We need the floor that closes a bedside clock's base from below, 30,000 a year, indoors. Datum: neck axis, z up from the table, front −y, mm.

- Housing inside at z 2: ellipse 172×142 about (0,−5), widening to 177×147 where |x|<63 and y<−40; front arc R98.9 about (0,12) for |x|<44.4; rear pod |x|<31.4 to y 79.
- Housing bosses for 2.6 screws end at z 12: (±36,−67), (±80,−5), (±60,38).
- Boards lie at z 10.5, screws at (0,12), (30.5,−37), (−35,37), (0,72.5), (−35.5,−42), (−67,−6), (−63,22.5).
- A dial pointer, bore 5.5, arm 5 wide, swings 19° each way about (0,12).
- A 3 mm tuning shaft stands at (−66.5,−38.4).
- It drives the pointer through a tuning gear about (−58,−23.4). At mid-scale the gear's 2 mm setting hole stands at (−52.1,−18.9), the pointer's at (0,−48).
- A 1.3 mm aerial wire leaves to the rear at x 26, z 6.5.
- Two AAA cells along y, at x 45.5 and 57.5, load from below; door 26.6×62.5×1.5.
- Six 10 mm feet: (±45,−59), (±77,8), (±44,44).
- A slap puts 25 N on a board at z 22 over each of (±31.5,−59).

With this many posts and pockets, one ABS moulding does the work of a plate and a dozen spacers. The floor is 2.5 mm thick and clears the housing by 0.15 mm.

Six towers rise to z 12 and meet the housing's bosses. Their wells, open below, leave 2.4 mm under each screw head.

The board post at (0,12) is 5.3 mm across, so it also serves as the pointer's pivot. Two 3 mm pegs, 70 mm out, stop the arm at 19°. Two 2 mm holes take pins that hold the pointer and the tuning gear at mid-scale while they are meshed.

The two tall posts end 0.05 mm under the upper board. They are cored to 2.4 mm to keep the section even, and 25 N on 14 mm² at the top is only 1.8 MPa.

The battery bay is 22.8 × 51 mm with walls of about 1.6 mm. A 1.5 mm rib parts the cells, and rails hold their contacts against the end walls.

CAD program (CadQuery, mm):

```python
"""Pan."""

from math import acos, asin, atan2, cos, degrees, radians, sin, tan
import cadquery as cq

Y = cq.Vector(0, 1, 0)
Z = cq.Vector(0, 0, 1)
SIDES = (-1, 1)
DRAFT = 1
FINE_DRAFT = 0.6
GAP = 0.15
PLAY = 0.2
BOSS, PILOT, CLEAR, SINK, CUP, SEAT = 5.2, 2.05, 2.8, 5.4, 8, 2.4  # for 2.6 mm tapping screws
SMALL_BOSS = 4.2
SMALL_PILOT = 1.6
SETTING_D = 2
BOTTOM, BASE_WALL = 2, 2.5
FLOOR = BOTTOM + BASE_WALL
DRUM_A, DRUM_B, DRUM_Y, DRUM_DRAFT = 88.5, 73.5, -5, 1.5
CHEEK_X = 65.5
CHEEK_PROUD = 2.5
DIAL_Y, DIAL_R, DIAL_LEAN, DIAL_X = 12, 101.5, 14.5, 47
POD_X, POD_Y = 34, 81.5
WHEEL_AT = (66.5, -38.4)
PAN_SCREWS = [(s * x, y) for s in SIDES for x, y in ((36, -67), (80, -5), (60, 38))]
TOWER_Z = 12
FEET = [(s * x, y) for s in SIDES for x, y in ((45, -59), (77, 8), (44, 44))]
KEY_BOARD_Z = 22
KEY_POSTS = [(s * 31.5, -59) for s in SIDES]
LOW_BOARD_Z = 10.5
MAIN_SCREWS = [(0, DIAL_Y), (30.5, -37), (-35, 37), (0, 72.5)]
RADIO_SCREWS = [(-35.5, -42), (-67, -6), (-63, 22.5)]
AERIAL_AT = (26, 6.5)
CELL_X = (45.5, 57.5)
CELL_Y = -2
CELL_Z = 8.9
BAY_X, BAY_W, BAY_L, BAY_TOP = sum(CELL_X) / 2, 22.8, 51, 14.3
DOOR_W, DOOR_Y, DOOR_T, DOOR_SLIDE, DOOR_SCREW_Y = 26.6, (-32.5, 30), 1.5, 2.5, 26.3
DOOR_LEDGE = FLOOR + 1.3
POINTER_SETTING, TUNER_SETTING = 60, 7.5  # pins through the pan hold pointer and tuning gear at mid-scale while they are meshed
COARSE = 0.8
PINION_TEETH = 13
TUNING_TEETH = 30
POINTER_TEETH = 140
TUNING_SWING = 19  # of the pointer, each way


def slope(angle):
    return tan(radians(angle))


def polar(r, angle):
    return cq.Vector(r * cos(radians(angle)), r * sin(radians(angle)), 0)


def posts(points, z, d, length, draft=0, way=Z):
    """Round posts or holes from height z along `way`, narrowing by their draft."""
    if draft:
        solid = cq.Solid.makeCone(d / 2, d / 2 - length * slope(draft), length, cq.Vector(0, 0, 0), way)
    else:
        solid = cq.Solid.makeCylinder(d / 2, length, cq.Vector(0, 0, 0), way)
    return cq.Workplane("XY", origin=(0, 0, z)).pushPoints(points).eachpoint(lambda loc: solid.moved(loc), True)


def pilots(points, z, depth, way=Z, d=PILOT):
    """The cored holes for tapping screws, d across in the middle of their thread."""
    return posts(points, z, d + 0.08, depth, FINE_DRAFT, way)


def block(x, y, z, draft=0):
    """A block between the limits x, y and z, narrowing upward by its draft."""
    base = cq.Workplane("XY", origin=(sum(x) / 2, sum(y) / 2, z[0])).rect(abs(x[1] - x[0]), abs(y[1] - y[0]))
    return base.extrude(z[1] - z[0], taper=draft) if draft else base.extrude(z[1] - z[0])


def centres(teeth, other=PINION_TEETH):
    return COARSE * (teeth + other) / 2


DIAL_AT, SPINDLE_AT = cq.Vector(0, DIAL_Y, 0), cq.Vector(-WHEEL_AT[0], WHEEL_AT[1], 0)
SPAN, REACH = (SPINDLE_AT - DIAL_AT).Length, centres(POINTER_TEETH, TUNING_TEETH)
TUNER_ANGLE = degrees(atan2(SPINDLE_AT.y - DIAL_Y, SPINDLE_AT.x) - acos((SPAN**2 + REACH**2 - centres(TUNING_TEETH) ** 2) / (2 * SPAN * REACH)))
TUNER_AT = DIAL_AT + polar(REACH, TUNER_ANGLE)


def drum(grow):
    """The elliptic wall of the base, grown outward, from below the table up to the floor."""
    low, high = (grow - (z - BOTTOM) * slope(DRUM_DRAFT) for z in (-2, FLOOR))
    return (
        cq.Workplane(cq.Plane((0, DRUM_Y, -2), (0, 1, 0), (0, 0, 1)))
        .ellipse(DRUM_B + low, DRUM_A + low)
        .workplane(offset=FLOOR + 2)
        .ellipse(DRUM_B + high, DRUM_A + high)
        .loft(ruled=True)
    )


def dial_radius(z, inset=0):
    return DIAL_R - (z - BOTTOM) * slope(DIAL_LEAN) - inset / cos(radians(DIAL_LEAN))


def dial_pod(inset):
    sides = block((inset - DIAL_X, DIAL_X - inset), (DIAL_Y - DIAL_R - 5, -39.5), (-2, FLOOR), DRUM_DRAFT)
    return posts([DIAL_AT], -2, 2 * dial_radius(-2, inset), FLOOR + 2, DIAL_LEAN).intersect(sides)


def floor_plate(inset):
    """The floor that fills the base, inset from the outside of its walls."""
    cheeks = drum(CHEEK_PROUD - inset).intersect(block((inset - CHEEK_X, CHEEK_X - inset), (-DIAL_R, -40), (-3, FLOOR + 1), DRAFT))
    pod = block((inset - POD_X, POD_X - inset), (35.5, POD_Y - inset), (-2, FLOOR), DRAFT).edges("not #Z").fillet(2.5 - inset * 0.75)
    return (
        drum(-inset)
        .union(cheeks)
        .union(pod)
        .union(dial_pod(inset))
        .intersect(block((-100, 100), (-100, 100), (BOTTOM, FLOOR)))
    )


def door_bay():
    """What the pan's underside leaves free for the cells and their door."""
    return [
        block((BAY_X - BAY_W / 2, BAY_X + BAY_W / 2), (CELL_Y - BAY_L / 2, CELL_Y + BAY_L / 2), (BOTTOM, BAY_TOP), FINE_DRAFT),
        block((BAY_X - DOOR_W / 2 - GAP, BAY_X + DOOR_W / 2 + GAP), (DOOR_Y[0] - GAP, DOOR_Y[1] + DOOR_SLIDE + GAP), (BOTTOM, BOTTOM + DOOR_T)),
        *(block((x - 3.2, x + 3.2), (DOOR_Y[0] - GAP, DOOR_Y[0] + DOOR_SLIDE + 1.35), (BOTTOM, DOOR_LEDGE)) for x in CELL_X),
    ]


def door_slots():
    return [block((x - 3.2, x + 3.2), (DOOR_Y[0] - 3, DOOR_Y[0] + 1.6), (FLOOR, FLOOR + 3)) for x in CELL_X]


def pointer_stops():
    """Where two pegs meet the pointer's arm at the ends of the scale."""
    return [DIAL_AT + polar(70, -90 + s * (TUNING_SWING + degrees(asin(4 / 70)))) for s in SIDES]


def make_pan():
    pan = floor_plate(BASE_WALL + GAP)
    # battery bay, the ledge for its door and the boss for the door's screw
    pan = pan.union(block((BAY_X - DOOR_W / 2 - 1.5, BAY_X + DOOR_W / 2 + 1.5), (DOOR_Y[0] - 1.6, DOOR_Y[1] + DOOR_SLIDE + 1), (FLOOR, DOOR_LEDGE)))
    pan = pan.union(block((BAY_X - BAY_W / 2 - 1.6, BAY_X + BAY_W / 2 + 1.6), (CELL_Y - BAY_L / 2 - 1.6, CELL_Y + BAY_L / 2 + 1.6), (FLOOR, BAY_TOP + 1.6), FINE_DRAFT))
    pan = pan.union(posts([(BAY_X, DOOR_SCREW_Y)], FLOOR, SMALL_BOSS, 7.5, FINE_DRAFT))
    pan = pan.union(posts(PAN_SCREWS, FLOOR, CUP + 0.4, TOWER_Z - FLOOR, DRAFT))
    pan = pan.union(posts(MAIN_SCREWS + RADIO_SCREWS, FLOOR, BOSS + 0.1, LOW_BOARD_Z - FLOOR, FINE_DRAFT))
    pan = pan.union(posts(pointer_stops(), FLOOR, 3, 3))
    for p in KEY_POSTS:
        key_post = posts([p], FLOOR, BOSS, KEY_BOARD_Z - FLOOR - 0.05, FINE_DRAFT)
        pan = pan.union(key_post.cut(posts([p], KEY_BOARD_Z, 2.4, KEY_BOARD_Z - FLOOR, FINE_DRAFT, Z * -1)))
    # a fork that grips the aerial wire where it leaves
    for s in SIDES:
        pan = pan.union(block((AERIAL_AT[0] + s * 0.48, AERIAL_AT[0] + s * 2.1), (POD_Y - 9, POD_Y - 5), (FLOOR, AERIAL_AT[1] + 1.5), FINE_DRAFT))
    for tool in door_bay() + door_slots():
        pan = pan.cut(tool)
    # a rib between the cells, rails that keep the contacts on the end walls, and slots for their tabs
    rib = cq.Workplane("XY").rect(1.5, BAY_L + 1).extrude(BAY_TOP + 0.5 - CELL_Z, taper=FINE_DRAFT)
    pan = pan.union(rib.mirror("XY").translate((BAY_X, CELL_Y, BAY_TOP + 0.5)))
    for s in SIDES:
        end = CELL_Y + s * BAY_L / 2
        rails = [(BAY_X, 2.6), *((BAY_X + t * (BAY_W / 2 - 0.8), 1.8) for t in SIDES)]
        for x, half in rails:
            pan = pan.union(block((x - half, x + half), (end - s * 1.2, end - s * 2.5), (BAY_TOP - 3, BAY_TOP + 0.5)))
        for x in CELL_X:
            pan = pan.cut(block((x - 1.4, x + 1.4), (end - s * 0.1, end - s * 1.1), (BAY_TOP - 0.5, BAY_TOP + 2)))
    pan = pan.cut(posts(PAN_SCREWS, BOTTOM, SINK + 0.2, TOWER_Z - SEAT - BOTTOM, FINE_DRAFT))
    pan = pan.cut(posts(PAN_SCREWS, FLOOR, CLEAR, TOWER_Z))
    pan = pan.cut(pilots(MAIN_SCREWS + RADIO_SCREWS, LOW_BOARD_Z, 7.3, Z * -1))
    pan = pan.cut(pilots([(BAY_X, DOOR_SCREW_Y)], BOTTOM + DOOR_T, 7, Z, SMALL_PILOT))
    pan = pan.cut(posts([SPINDLE_AT], 0, 3 + PLAY, FLOOR))
    pan = pan.cut(posts([SPINDLE_AT], FLOOR, 4.6, 0.8, 45, Z * -1))
    pan = pan.cut(posts(FEET, BOTTOM, 10.4, 1))
    return pan.cut(posts([DIAL_AT - Y * POINTER_SETTING, TUNER_AT + polar(TUNER_SETTING, TUNING_GEAR_ANGLE)], 0, SETTING_D, FLOOR))


def meshed(angle, teeth, toward, other):
    """Where a tooth of the other wheel stands, if one of this wheel stands at `angle` and the other lies `toward`."""
    return toward + 180 + (180 - (angle - toward) * teeth) / other


TUNING_GEAR_ANGLE = meshed(TUNER_ANGLE, POINTER_TEETH, TUNER_ANGLE, TUNING_TEETH)

result = make_pan()
```
